- Job: close the rear of the right half of a gabled machine roof, and hide the end of the roof beam from behind.
- The roof falls 18 degrees from a ridge in the machine's middle plane to its side, 850 mm out. Another cover meets this one at the ridge.
- It rests on a 50 mm wide batten whose middle is 230 mm behind the portal's face. M6 threads in it lie 120, 460 and 800 mm down the slope from the ridge.
- The roof beam ends 260 mm behind the portal's face.
- A column stands under the outer part, from 450 to 843 mm out. Its back leans, and comes out to 353 mm behind the portal's face at a height of 1,575 mm. The ridge is about 1,860 mm high.
- Only its own weight loads it, and now and then a leaning hand. Indoors, with metal dust. Ten are made a year.

A painted sheet is enough for a cover without load, so this is 3 mm S235, laser cut and folded twice. Three 6.6 mm holes match the batten's threads.

The top runs from 197 to 356 mm behind the portal's face. There an apron, 100 mm deep over its bends, hides the beam's end. A 20 mm lip along part of its lower edge stiffens it and keeps the raw edge there away from hands. The lip stops short of the column, so beyond it, and round the top, the cut edges stay within reach. They are drawn square, and must be ground to a 0.5 mm chamfer before painting.

Two slanted ends follow from the neighbours. At the ridge the apron is cut back by 18 degrees, so its end stands upright and meets the other half in a straight seam. Toward the side it tapers to little more than 20 mm, because the leaning column comes out beneath it. A full-depth apron would strike the column there.

The top's own edge stays 1.5 mm from the ridge, which leaves the two halves a narrow gap to be aligned.

The model, in build123d:

```python
"""Right roof cover."""

import functools
import math
from build123d import *

def cos(degrees):
    return math.cos(math.radians(degrees))


def tan(degrees):
    return math.tan(math.radians(degrees))


CLEAR = {5: 5.5, 6: 6.6, 8: 9, 10: 11, 12: 13.5, 16: 17.5, 20: 22}
HALF_WIDTH = 850
SLOPE = 18  # of the roof and the column's back
SHEET = 3
SHEET_R = 3  # inside radius of all bends
FOLD = SHEET + SHEET_R
BATTEN_Y = 230
ROOF_COVER_Y, APRON, APRON_LIP = (197, 356), 100, 20
ROOF_SCREW_S = [120 + k * 340 for k in range(3)]
CUT = Mode.SUBTRACT


def holes(d, points):
    """Holes in a sketch."""
    with Locations(points):
        Circle(d / 2, mode=CUT)


def fold(plane, start, end, angle, outline):
    """Bends a sheet that lies on plane up along its edge from start to end, the sheet on the right hand.
    outline is the leg, along that edge and out from the bend. Gives the leg's plane."""
    a, b = plane.from_local_coords(start), plane.from_local_coords(end)
    edge = Plane(a, x_dir=b - a, z_dir=plane.z_dir)
    hinge = Axis(a + plane.z_dir * FOLD, edge.x_dir)
    section = Plane(a, x_dir=edge.x_dir, z_dir=-edge.y_dir) * Face(Wire.make_polygon([(0, 0), ((b - a).length, 0), ((b - a).length, SHEET), (0, SHEET)]))
    revolve(section, hinge, angle)
    leg = Plane(edge.location * Pos(0, 0, FOLD) * Rot(angle, 0, 0) * Pos(0, 0, -FOLD))
    extrude(leg * Face(Wire.make_polygon(outline)), SHEET, dir=leg.z_dir)
    return leg


def strip(length, width):
    return [(0, 0), (length, 0), (length, width), (0, width)]


ROOF_COVER_SHIFT = SHEET * tan(SLOPE)  # along the slope, against the battens


@functools.cache
def make_left_roof_cover():
    """x down the slope from the ridge, y back from the portal's face, z into the machine: it is drawn outside down.
    The right cover is its mirror image, so there x runs up the slope."""
    rear, ridge, apron_end, lip_end = ROOF_COVER_Y[1] - FOLD, 4, 775, 490
    leg, lean = APRON - 2 * FOLD, tan(SLOPE)
    with BuildPart() as cover:
        with BuildSketch():
            Polygon((1.5, ROOF_COVER_Y[0]), (HALF_WIDTH / cos(SLOPE), ROOF_COVER_Y[0]), (HALF_WIDTH / cos(SLOPE), rear), (1.5, rear), align=None)
            holes(CLEAR[6], [(s + ROOF_COVER_SHIFT, BATTEN_Y) for s in ROOF_SCREW_S])
        extrude(amount=SHEET)
        length = apron_end - ridge  # the apron tapers where the column's back comes under it
        apron = fold(Plane.XY, (ridge, rear), (apron_end, rear), 90, [(0, 0), (length, 0), (length, 20), (length - (leg - 20) / lean, leg), (leg * lean, leg)])
        fold(apron, (leg * lean + FOLD, leg), (lip_end, leg), 90, strip(lip_end - leg * lean - FOLD, APRON_LIP - FOLD))
    return cover.part


part = make_left_roof_cover()

with BuildPart() as piece:
    add(part)
    mirror(about=Plane.YZ, mode=Mode.REPLACE)

result = piece.part
```
